Rubber at 100 bar pushes an extruder's screw backwards with 2.0 kN. The thrust sleeve passes that force to a 51102 bearing, and has to stay in the bearing when the screw is pulled out forwards for cleaning.

Measure from the bearing's front face. The screw's shoulder, 15.3 mm across, stands 5 mm ahead of it, and an 11.97 mm shank runs on back through the bearing. The bearing's front washer turns with the screw; it has a 15 mm bore and is 3.2 mm thick. The rear washer stands still and has a 16 mm bore. At 9 mm behind the datum comes a fixed wall with a 16 mm hole.

The housing round the front is 28.5 mm wide and closes 5.5 mm ahead of the datum. Expect 277 rpm, grease and up to 120 C. 1,000 pieces a year.

Without a sleeve, the 15.3 mm shoulder would catch the washer's 15 mm bore by only 0.15 mm all round. The sleeve gives it a proper seat.

- **Flange, 27 x 5 mm.** It fills the distance from shoulder to bearing and spreads the thrust over the washer. It turns 0.75 mm clear of the housing.
- **Tail, 15.011 mm.** The washer is pressed on 0.011 mm tight, so both stay behind when the screw leaves. The tail has 0.5 mm of air inside the fixed washer and ends 1 mm short of the wall.
- **Bore, 12 mm.** The shank slides through with 0.03 mm of play. A small chamfer at the mouth guides it in.

The shoulder bears on a ring from 13 to 15.3 mm: 2,000 N / 51 mm2 = 39 MPa. Tempered 42CrMo4 takes that easily. Every face is round, so the sleeve is simply turned.

The part in CadQuery (millimetres):

```python
"""Thrust sleeve. The screw's shoulder bears on it; it stays in the thrust bearing when the screw is drawn.

z runs backwards from the flange's front face, which lies 5 mm ahead of the bearing's front face.
"""

import cadquery as cq

THRUST_BORE = 15
THRUST_H = 9
SHANK_D = 12
THRUST_FLANGE_D, THRUST_FLANGE_T = 27, 5
TIGHT = 0.011
LEAD_IN = 0.5

THRUST_SLEEVE_L = THRUST_FLANGE_T + THRUST_H - 1
THRUST_SLEEVE = [
    (THRUST_FLANGE_D, 0),
    (THRUST_FLANGE_D, THRUST_FLANGE_T),
    (THRUST_BORE + TIGHT, THRUST_FLANGE_T),
    (THRUST_BORE + TIGHT, THRUST_SLEEVE_L - 0.5),
    (THRUST_BORE - 1, THRUST_SLEEVE_L),
]
THRUST_SLEEVE_MOUTH = [(SHANK_D + 2 * LEAD_IN, 0), (SHANK_D, LEAD_IN)]
profile = [*THRUST_SLEEVE_MOUTH[::-1], *THRUST_SLEEVE, (SHANK_D, THRUST_SLEEVE_L)]

result = (
    cq.Workplane("XZ")
    .polyline([(d / 2, z) for d, z in profile])
    .close()
    .revolve(360, (0, 0, 0), (0, 1, 0))
)
```
